Behind this clear cover the forward camera of a robotic mower looks out, and the cover must keep rain and flying grit off a lens 16 mm across. It goes into an upright recess in the front of the housing, 88 mm wide and 36 mm high at its flat floor, with 10 mm corners and sides that flare outward by about 2°; the lens sits in the floor's centre, 0.2 mm below it. The housing's front leans back, so the recess is about 20 mm deep at its foot but only 3 mm at its top. The mower stays outdoors, and 2,000 covers are needed each year.

Grit thrown up by a mower would crack a brittle pane, so I choose polycarbonate, moulded clear. It must be a UV-stabilised grade, as plain polycarbonate yellows and hazes in the sun.

The pane is 2 mm thick and lies flat on the recess's floor, right in front of the lens. So thin an edge gives glue little to hold, so a rim about 2 mm wide stands forward round it and makes the part 5 mm deep. Its flanks bond to the recess's sides as well as the floor; along the top they have only 3 mm of side to bond to, and the rim stands 2 mm proud of the housing. The rim also takes a scrape before the pane does.

Outside, the part is 0.2 mm smaller than the recess on each side at the floor, and the gap widens to 0.27 mm at the rim's front edge, which leaves room for the glue. The rim's inner faces open outward by about 6°. This lets the core draw, and lets water run forward off the lower edge instead of standing against the pane.

CAD program (CadQuery, mm):

```python
"""Window, drawn where it sits on the mower: -y is forward and z is up from the ground. The recess's floor lies at y = -386, with its centre at x = 0, z = 337."""

import cadquery as cq

WINDOW_Y = -386
WINDOW_Z = 337
WINDOW_W = 88
WINDOW_H = 36


def window_frame(grow):
    return (
        cq.Sketch()
        .rect(WINDOW_W + 2 * grow, WINDOW_H + 2 * grow)
        .vertices()
        .fillet(10 + grow)
    )


def lofted(y, grow, depth, front_grow):
    front = window_frame(front_grow).moved(cq.Location(cq.Vector(0, 0, depth)))
    return (
        cq.Workplane("XZ", origin=(0, y, WINDOW_Z))
        .placeSketch(window_frame(grow), front)
        .loft(ruled=True)
    )


window = lofted(WINDOW_Y, -0.2, 5, -0.1).cut(lofted(WINDOW_Y - 2, -2.4, 4, -2))

result = window
```
